- For the outer end of a sliding gripper jaw: holds in a seal retainer and three wipers, and ties a rack to the jaw.
- Coordinates (y, z), z from the gripper's base.
- Retainer boss 48 mm across at (0, 96), on a rim of 66.9 mm; air or the piston pushes it out with up to 2.6 kN.
- Shafts: 25 mm at (0, 149), wiper 32 mm outside; 20 mm at (±30, 58), wipers 26 mm.
- Rack at (13, 38): 15.92 mm round, with a tang 11 mm across its upright flats. 4.08 mm lie between its shoulders and a 16 mm steel washer on the tang's end. It needs a little float, but must not turn.
- Rack thrust 2.6 kN, in or out.
- M5 threads in the jaw at (±23.5, 127.5), (±34.5, 78), (9, 57.5), (1.5, 48) and (26.5, 31).
- Room: 5.5 mm thick, z 23 to 170, clear of a fixed tube, 20 mm outside, that runs past at (-13, 38). Coolant mist.
- 1,000 a year.

The rack's thrust is the worst load, because it bends the plate beside a hole. I estimate up to 243 MPa there, to be tested, so I use S355, which yields at 355, where 6061-T6 yields at 276. Two of the seven screws stand either side of the rack to take the thrust directly.

At 4 mm thick the cover leaves the rack 0.08 mm of float before plating. The rack hole copies the tang's two flats with 0.3 mm of play, so the rack can find its own line but can't turn. Its shoulders bear on about 36 mm2, or 73 MPa.

The other windows are 29 mm and 22 mm for the shafts, each smaller than its wiper, and 48.5 mm round the retainer's boss, which traps the rim.

All of this is a flat outline, so it is laser-cut, ground, countersunk and nickel plated. Countersunk heads keep the outside flush in the 5.5 mm of room.

CAD program (build123d, mm):

```python
"""Outer cover."""

import math
from build123d import *

BORE_Z = 96
UPPER_Z = 149
LOWER_Y = 30
LOWER_Z = 58
RACK_Y, RACK_Z = 13, 38
LEAD = 0.5  # the retainer's window is this much wider than its boss
UPPER_AT = [(0, UPPER_Z)]
LOWER_AT = [(-LOWER_Y, LOWER_Z), (LOWER_Y, LOWER_Z)]
RACK_AT = [(-RACK_Y, RACK_Z), (RACK_Y, RACK_Z)]
CLEAR = {3: 3.4, 5: 5.5, 8: 8.4, 10: 11, 12: 13}
SINK = {3: 6.9, 5: 11.3, 12: 27}  # countersinks for ISO 10642
COVER_T = 4
HEAD_W = 89
HEAD_Z = 133
BARREL_R, WAIST_ANGLE = 37.5, 10
BUMP_Y, BUMP_Z, BUMP_R = 34.5, 78, 6.5
LOBE_R, RACK_LOBE_R, BLEND_R = 14.5, 13.5, 2
COVER_TOP = 169
COVER_R = 3.5
INNER_SCREW_AT = [(-23.5, 127.5), (23.5, 127.5), (-BUMP_Y, BUMP_Z), (BUMP_Y, BUMP_Z), (9, 57.5)]
LOBE_SCREW_AT = [(1.5, 48), (26.5, RACK_Z - RACK_LOBE_R + BUMP_R)]  # either side of the rack, whose thrust they carry
OUTER_SCREW_AT = INNER_SCREW_AT + LOBE_SCREW_AT
UPPER_WINDOW, LOWER_WINDOW = 29, 22  # in the covers, round the guides
RETAINER_BOSS = 48
RACK_D = 16
TANG_W = 11
TANG_PLAY = 0.3
DOWN = (Align.CENTER, Align.CENTER, Align.MAX)


def on_x(x, way, points):
    """Places (y, z) on a face that looks along x."""
    return [Plane((x, y, z), z_dir=(way, 0, 0)) for y, z in points]


def hole(places, d, depth, lead=0):
    """A hole at each place, with a 45 degree lead-in."""
    with Locations(*places):
        Cylinder(d / 2, depth, align=DOWN, mode=Mode.SUBTRACT)
        if lead:
            Cone(d / 2, d / 2 + lead, lead, align=DOWN, mode=Mode.SUBTRACT)


def countersunk_hole(places, size, depth):
    hole(places, CLEAR[size], depth, (SINK[size] - CLEAR[size]) / 2)


def corners(sketch, points):
    return [v for v in sketch.vertices() if any(math.hypot(abs(v.X) - y, v.Y - z) < 0.01 for y, z in points)]


def jaw_outline(top):
    """Head, waist, barrel, screw bumps and lobes, up to that height."""
    angle = math.radians(WAIST_ANGLE)
    waist = (BARREL_R * math.cos(angle), BORE_Z + BARREL_R * math.sin(angle))
    with BuildSketch() as outline:
        with BuildLine():
            Polyline(waist, (0, BORE_Z), (0, top), (HEAD_W / 2, top), (HEAD_W / 2, HEAD_Z))
            TangentArc(waist, (HEAD_W / 2, HEAD_Z), tangent=(-math.sin(angle), math.cos(angle)))
        make_face()
        with Locations((BUMP_Y, BUMP_Z)):
            Circle(BUMP_R)
            Rectangle(2 * BUMP_R, BUMP_Z - LOWER_Z, align=(Align.CENTER, Align.MAX))
        with Locations(LOWER_AT[1]):
            Circle(LOBE_R)
        mirror(about=Plane.YZ)
        with Locations((0, BORE_Z)):
            Circle(BARREL_R)
        with Locations(RACK_AT[1]):
            Circle(RACK_LOBE_R)
            Rectangle(2 * RACK_LOBE_R, BUMP_Z - RACK_Z, align=(Align.CENTER, Align.MIN))
            Rectangle(LOBE_SCREW_AT[1][0] - RACK_Y, RACK_LOBE_R, align=(Align.MIN, Align.MAX))
        with Locations(*LOBE_SCREW_AT):
            Circle(BUMP_R)
            Rectangle(2 * BUMP_R, LOWER_Z - RACK_Z, align=(Align.CENTER, Align.MIN))
        fillet([v for v in outline.vertices() if v.Y < BORE_Z - 1 and is_crease(outline, v)], BLEND_R)
    return outline.sketch


def is_crease(sketch, vertex):
    """True where two edges meet at an angle."""
    at = Vector(vertex)
    a, b = [e % k for e in sketch.edges() for k in (0, 1) if (e @ k - at).length < 1e-4]
    return abs(a.dot(b)) < 0.99


def tang_outline(play):
    """The rack's end, with its two flats."""
    with BuildSketch() as tang:
        Circle((RACK_D + play) / 2)
        Rectangle(TANG_W + play, 2 * RACK_D, mode=Mode.INTERSECT)
    return tang.sketch


def outer_cover_outline():
    with BuildSketch() as outline:
        add(jaw_outline(COVER_TOP))
        fillet(corners(outline, [(HEAD_W / 2, COVER_TOP)]), COVER_R)
        for at, d in ((UPPER_AT, UPPER_WINDOW), (LOWER_AT, LOWER_WINDOW), ([(0, BORE_Z)], RETAINER_BOSS + LEAD)):
            with Locations(*at):
                Circle(d / 2, mode=Mode.SUBTRACT)
        with Locations(RACK_AT[1]):
            add(tang_outline(TANG_PLAY), mode=Mode.SUBTRACT)
    return outline.sketch


with BuildPart() as cover:
    extrude(Plane.YZ * outer_cover_outline(), COVER_T)
    countersunk_hole(on_x(COVER_T, 1, OUTER_SCREW_AT), 5, COVER_T)

result = cover.part
```
